- Holds a small camera and a microphone on a servo's output disc, so that they pan together under a hood.
- Datum: the middle of the disc's upper face; y forward, x to the robot's right, z up.
- Disc: 38 diameter, with a 9 mm hub standing up through the middle. M2 threads at (-9, 8), (9, 8) and (0, -12).
- Servo above the disc: its case is 8.5 mm up. Its mounting lugs reach 18.5 mm from the axis at the front corner. It stands still while the bracket turns 80 degrees each way.
- Hood: underside 42.5 mm up.
- Camera: flat back 29 wide (x -13.5 to 15.5) and 26 high, lens at z 24.5.
- Camera's cover: two M2 screws at x 22.5, z 12 and 34.
- Microphone: a 9.7 mm capsule with a flat back, on the camera's left.
- Load: about 30 g, at 300 degrees a second. Indoor use.
- 200 a year.

With 30 g to carry, stiffness and clearance matter more than strength. An L in 1.5 mm 5052-H32 with a single bend is enough, laser cut and powder coated.

The foot lies on the disc with a 9.4 mm hole over the hub and three M2 clearance holes. Behind the axis it narrows and stays within the disc's outline.

The upright's rear face is 20.5 mm from the axis. The servo's lugs reach 18.5 mm, so they clear it by 2 mm at any pan angle. Its top edge is at 39 mm, which leaves 3.5 mm to the hood.

The bend is 34 mm wide, like the foot. Above it the upright widens to 52 mm. That gives the camera's back a full seat, the microphone a place to be glued on the left, and the cover's two screws a margin on the right.

The model, in CadQuery:

```python
"""Camera bracket."""

import cadquery as cq

THIN = 1.5
CLEAR = {2: 2.4, 3: 3.4, 4: 4.5}  # screw clearance holes
CAMERA_BACK = 20.5
CAMERA_HALF = 26
CAMERA_TOP = 39
COVER_SCREW_X = 22.5
COVER_SCREW_Z = (12, 34)
HORN_SCREWS = [(-9, 8), (9, 8), (0, -12)]


def mirrored(half):
    """A whole outline from its corners at x > 0."""
    return [*half, *[(-x, y) for x, y in reversed(half)]]


CAMERA_FRONT = cq.Plane((0, CAMERA_BACK + THIN, 0), (-1, 0, 0), (0, 1, 0))  # the upright's face; x runs to the robot's left


def make_camera_bracket():
    """Its origin is the middle of the pan horn's upper face; y runs forward, x to the robot's right."""
    root = CAMERA_BACK - THIN
    base = (
        cq.Workplane("XY", origin=(0, 0, THIN))
        .polyline(mirrored([(10, -15.5), (17, 0), (17, root)]))
        .close()
        .extrude(-THIN)
        .edges("|Z")
        .edges(">>Y[1]")
        .fillet(10)
        .edges("|Z")
        .edges("<Y")
        .fillet(8)
        .pushPoints([(0, 0)])
        .hole(9.4)
        .pushPoints(HORN_SCREWS)
        .hole(CLEAR[2])
    )
    bend = (
        cq.Workplane("XZ", origin=(0, root, 0))
        .moveTo(0, THIN / 2)
        .rect(34, THIN)
        .revolve(90, (0, 2 * THIN), (1, 2 * THIN))
    )
    upright = (
        cq.Workplane(CAMERA_FRONT)
        .polyline(mirrored([(17, 2 * THIN), (CAMERA_HALF, 7), (CAMERA_HALF, CAMERA_TOP)]))
        .close()
        .extrude(-THIN)
        .edges("|Y")
        .edges("<X or >X")
        .fillet(2)
        .pushPoints([(-COVER_SCREW_X, z) for z in COVER_SCREW_Z])
        .hole(CLEAR[2])
    )
    return base.union(bend).union(upright)


result = make_camera_bracket()
```
